- Housing between the fifth and sixth axes of a robot arm. It holds the sixth axis's drive.
- Datum: where the axes cross, z up, fifth axis along y.
- Fifth axis: a torque sensor seated at y = −64, with a 116 pilot 3 deep, eight M5 on 104 and a 4 mm dowel. The screws go in from inside, over a steel ring of 114. The forearm's hub, 162 across, ends at y = −68.
- Sixth axis: a gear seated at z = −102, facing down, with body 100, flange 124 and eight M4 on 112. Its drive reaches up to z = −24. A seal ring, 140 across with a bore of 132, is bonded on at z = −119, round a spigot 3 high.
- A rotating drum below has a skirt of 144 bore that ends at z = −90.
- A harness 13 across loops over the drive, its centre line up to z = 90.
- A standard 168 cover closes a 143 opening (six M4 on 155), and an M16 lamp goes on top.
- Load: 58.8 N m, 157 peak. Hosed down. Castings can't be aged.

The harness sets the height. It needs a long free loop to share out the sixth axis's twist, so the housing rises well above the drive as a rounded hood. That shape, with two seats at right angles, suits A356 sand cast round one core, with a 5 mm wall.

The side toward the forearm is cut flat at y = −67, level with the mouth of the sensor's pilot, so nothing stands out to rub as the wrist turns. Opposite it, the cover's opening is wide enough to pass the steel ring and its screws, and later a hand to tie the harness.

Below, a nose 140 across reaches into the drum's skirt with 2 mm of gap, and up to 5 where the flat side trims it. The gear's wall is 10 thick and has eight holes for steel inserts, as its screws shouldn't run in unaged alloy. The lamp stands on a small boss whose thread opens into the hood.

The part in CadQuery (millimetres):

```python
"""Wrist."""

import math
import cadquery as cq

PITCH = {3: 0.5, 4: 0.7, 5: 0.8, 6: 1, 8: 1.25, 16: 2}
TAP_DRILL = {3: 2.5, 4: 3.3, 5: 4.2, 6: 5, 8: 6.8, 16: 14}
CLEARANCE = {3: 3.4, 4: 4.5, 5: 5.5, 6: 6.6, 8: 9, 16: 18, 20: 24}
WASHER = {5: (10, 1), 6: (12, 1.6), 8: (16, 1.6)}  # ISO 10673 N
INSERT = {4: (6, 0.75), 5: (8, 1), 6: (8, 0.75), 8: (14, 1.5)}  # a thread insert's outer thread and pitch
LEAD_IN = 0.5
DOWEL_PLAY = 0.02


class SMALL:
    seat_t, out_z, sensor_t = 10, 19, 12
    recess, ring_w, spigot_h, spigot_wall = 3, 10, 3, 3
    bolts = 8
    body, od, pcd, flange_screw = 100, 124, 112, (4, 16)
    sensor, link_pcd, link_screw, link_bore, link_t = 116, 104, (5, 20), 93, 8
    dowel = (4, 12)
    top = out_z + sensor_t  # the next link seats here
    link_face = top - recess
    face = link_face - 1 - ring_w  # end of the link that holds the gear
    wall = top + link_t + 2  # inner side of the next link's flange, as cast
    well = od + 2
    spigot = well + 2 * spigot_wall


class COVER:
    opening, screw_r, screws = 71.5, 77.5, 6


BEND_R = 81
DRUM_R = 79
NOSE_R = 70
J5_SEAT = 95
J6_SEAT = 102
WRIST_WALL = 5
WALL_FILLET = 4
WRIST_BACK, WRIST_COVER_Z, WRIST_SEAM = 100, 15, 89
# y, z from and to, x from and to, fullness
WRIST_ROWS = [(-90, -78, 72, -78, 78, 2), (-67, -BEND_R, 86, -BEND_R, BEND_R, 2), (-35, -81, 109, -84, 84, 2.15), (5, -80, 125, -86, 86, 2.3), (50, -77, 124, -87, 87, 2.25), (WRIST_BACK, -69, 99, -84, 84, 2)]
WRIST_NECK = [(-100, DRUM_R), (-50, 78), (0, 72)]
LAMP_Y, LAMP_Z, LAMP_D, PANEL_THREAD = 18, 129, 26, 16
COVER_RIM = 16
COVER_THREAD = 9

J5_IN_WRIST = cq.Plane((0, -J5_SEAT, 0), (1, 0, 0), (0, 1, 0))
J6_IN_WRIST = cq.Plane((0, 0, -J6_SEAT), (0, -1, 0), (0, 0, -1))
WRIST_COVER = cq.Plane((0, WRIST_BACK, WRIST_COVER_Z), (1, 0, 0), (0, 1, 0))
LAMP_SEAT = cq.Plane((0, LAMP_Y, LAMP_Z), (1, 0, 0), (0, 0, 1))


def section(y, z0, z1, x0, x1, n):
    """The outline across Y at y; n is 2 for an ellipse and more for a fuller shape."""
    points = []
    for k in range(32):
        angle = math.radians(k * 360 / 32)
        c, s = math.cos(angle), math.sin(angle)
        reach = (abs(c) ** n + abs(s) ** n) ** (-1 / n)
        points.append(cq.Vector((x1 if s > 0 else -x0) * reach * s, y, (z0 + z1) / 2 + (z1 - z0) / 2 * reach * c))
    edge = cq.Edge.makeSpline(points, periodic=True, parameters=list(range(33)))
    return cq.Wire.assembleEdges([edge])


def even(rows, count=14):
    """Rows at even steps on smooth curves through the given ones."""
    steps = [b[0] - a[0] for a, b in zip(rows, rows[1:])]
    rates = [[(v - u) / h for u, v in zip(a, b)] for a, b, h in zip(rows, rows[1:], steps)]
    slopes = [rates[0], *([(p * k + q * h) / (h + k) for p, q in zip(a, b)] for a, b, h, k in zip(rates, rates[1:], steps, steps[1:])), rates[-1]]
    out = []
    for i in range(count):
        s, k = i * sum(steps) / (count - 1), 0
        while k < len(steps) - 1 and s > steps[k]:
            s, k = s - steps[k], k + 1
        t, h = s / steps[k], steps[k]
        out.append([(1 + 2 * t) * (1 - t) ** 2 * a + t * (1 - t) ** 2 * h * p + t * t * (3 - 2 * t) * b + t * t * (t - 1) * h * q
                    for a, b, p, q in zip(rows[k], rows[k + 1], slopes[k], slopes[k + 1])])
    return out


def body(rows, wall=0):
    """A smooth solid through the rows; with a wall, the room inside it."""
    rows = even(rows)
    near = [(rows[max(k - 1, 0)], rows[min(k + 1, len(rows) - 1)]) for k in range(len(rows))]
    rows = [(r[0], *(r[i] + wall * math.hypot(1, (b[i] - a[i]) / (b[0] - a[0])) * (1 if i % 2 else -1) for i in range(1, 5)), r[5]) for r, (a, b) in zip(rows, near)]
    return cq.Workplane(obj=cq.Solid.makeLoft([section(*row) for row in rows]))


def barrel(rows):
    """A round solid about the z axis, through (z, radius) rows."""
    return (
        cq.Workplane("YZ")
        .spline([(r, z) for z, r in rows])
        .lineTo(0, rows[-1][0])
        .lineTo(0, rows[0][0])
        .close()
        .revolve(360, (0, 0), (0, 1))
    )


def creases(part):
    """The edges where a lofted body meets a barrel."""
    on_barrels = part.faces("%REVOLUTION").edges().vals()
    return [edge for edge in part.faces("%BSPLINE").edges().vals() if any(edge.isSame(other) for other in on_barrels)]


def turn(points, at):
    """Revolves a half section of (r, z) points about the z axis of at."""
    half = cq.Plane(at.origin, at.xDir, -at.yDir)
    return cq.Workplane(half).polyline(points).close().revolve(360, (0, 0), (0, 1))


def gear_seat(part, d, at):
    """Bore and seat for a gear, threads for its inserts, and the spigot for its seal ring."""
    top = d.face + d.spigot_h
    r = d.spigot / 2
    spigot = turn([(0, d.face - 1), (r, d.face - 1), (r, top - LEAD_IN), (r - LEAD_IN, top), (0, top)], at)
    r = d.body / 2
    bore = turn([(0, -d.seat_t - 1), (r, -d.seat_t - 1), (r, -LEAD_IN), (r + LEAD_IN, 0), (d.well / 2, 0), (d.well / 2, top), (0, top)], at)
    threads = (
        cq.Workplane(at)
        .polarArray(d.pcd / 2, 180 / d.bolts, 360, d.bolts)
        .circle(INSERT[d.flange_screw[0]][0] / 2)
        .extrude(-d.seat_t - 1)
    )
    return part.union(spigot).cut(bore).cut(threads)


def sensor_seat(part, d, at):
    """Pilot, bore and screw holes where a link sits on a torque sensor, and the spot face under its pressure ring."""
    r, back = d.sensor / 2, d.top + d.link_t
    pilot = turn([(0, d.link_face), (r + LEAD_IN, d.link_face), (r, d.link_face + LEAD_IN), (r, d.top), (d.link_bore / 2, d.top), (d.link_bore / 2, back + 3), (0, back + 3)], at)
    spot_face_r = d.link_pcd / 2 + WASHER[d.link_screw[0]][0] / 2 + 0.5
    spot_face = cq.Workplane(at).workplane(offset=back).circle(spot_face_r).extrude(3)
    seat = cq.Workplane(at).workplane(offset=d.top)
    screws = (
        seat.polarArray(d.link_pcd / 2, 180 / d.bolts, 360, d.bolts)
        .circle(CLEARANCE[d.link_screw[0]] / 2)
        .extrude(d.link_t)
    )
    dowel = (
        cq.Workplane(at)
        .workplane(offset=d.top)
        .center(-d.link_pcd / 2, 0)
        .circle((d.dowel[0] + DOWEL_PLAY) / 2)
        .extrude(d.link_t)
    )
    return part.cut(pilot).cut(spot_face).cut(screws).cut(dowel)


def cover_seat(part, cover, at):
    r = cover.opening
    part = part.cut(turn([(0, -COVER_RIM - 1), (r, -COVER_RIM - 1), (r, -LEAD_IN), (r + LEAD_IN, 0), (0, 0)], at))
    for d, depth in ((TAP_DRILL[4], COVER_THREAD + 2 * PITCH[4]), (4, COVER_THREAD)):
        part = part.cut(
            cq.Workplane(at)
            .polarArray(cover.screw_r, 0, 360, cover.screws)
            .circle(d / 2)
            .extrude(-depth)
        )
    return part


def wrist_skin():
    skin = body(WRIST_ROWS).union(barrel(WRIST_NECK))
    skin = skin.newObject(creases(skin)).fillet(6)
    below_seam = cq.Workplane("XY", origin=(0, 0, -WRIST_SEAM)).rect(400, 400).extrude(-31)
    nose = cq.Workplane("XY", origin=(0, 0, -WRIST_SEAM)).circle(NOSE_R).extrude(WRIST_SEAM - J6_SEAT - SMALL.face)
    lamp_boss = turn([(0, -12), (LAMP_D / 2 + 5, -12), (LAMP_D / 2 + 2, 0), (0, 0)], LAMP_SEAT)
    # flat beside the forearm's hub
    flat = cq.Workplane(J5_IN_WRIST).workplane(offset=SMALL.link_face).rect(220, 2 * WRIST_SEAM + 80).extrude(-40)
    return skin.cut(below_seam).union(nose).union(lamp_boss).cut(flat)


def wrist_room():
    neck = (
        cq.Workplane("YZ")
        .polyline([(0, -100), (NOSE_R - 8, -100), (NOSE_R - 8, 4 - WRIST_SEAM), (DRUM_R - 7, 14 - WRIST_SEAM), (DRUM_R - 10, -10), (0, -10)])
        .close()
        .revolve(360, (0, 0), (0, 1))
    )
    # leaves the walls for the sensor and the gear, and the cover's rim
    front, back, bottom = SMALL.wall - J5_SEAT, WRIST_BACK - COVER_RIM, SMALL.seat_t - J6_SEAT
    inside = cq.Workplane("XY", origin=(0, front, bottom)).box(300, back - front, 250, centered=(True, False, False))
    room = body(WRIST_ROWS, WRIST_WALL).union(neck).intersect(inside)
    return room.faces(">Y").edges().fillet(WALL_FILLET)


wrist = wrist_skin().cut(wrist_room())
wrist = sensor_seat(wrist, SMALL, J5_IN_WRIST)
wrist = gear_seat(wrist, SMALL, J6_IN_WRIST)
wrist = cover_seat(wrist, COVER, WRIST_COVER)
wrist = wrist.cut(cq.Workplane(LAMP_SEAT).circle(PANEL_THREAD / 2).extrude(-16))

result = wrist
```
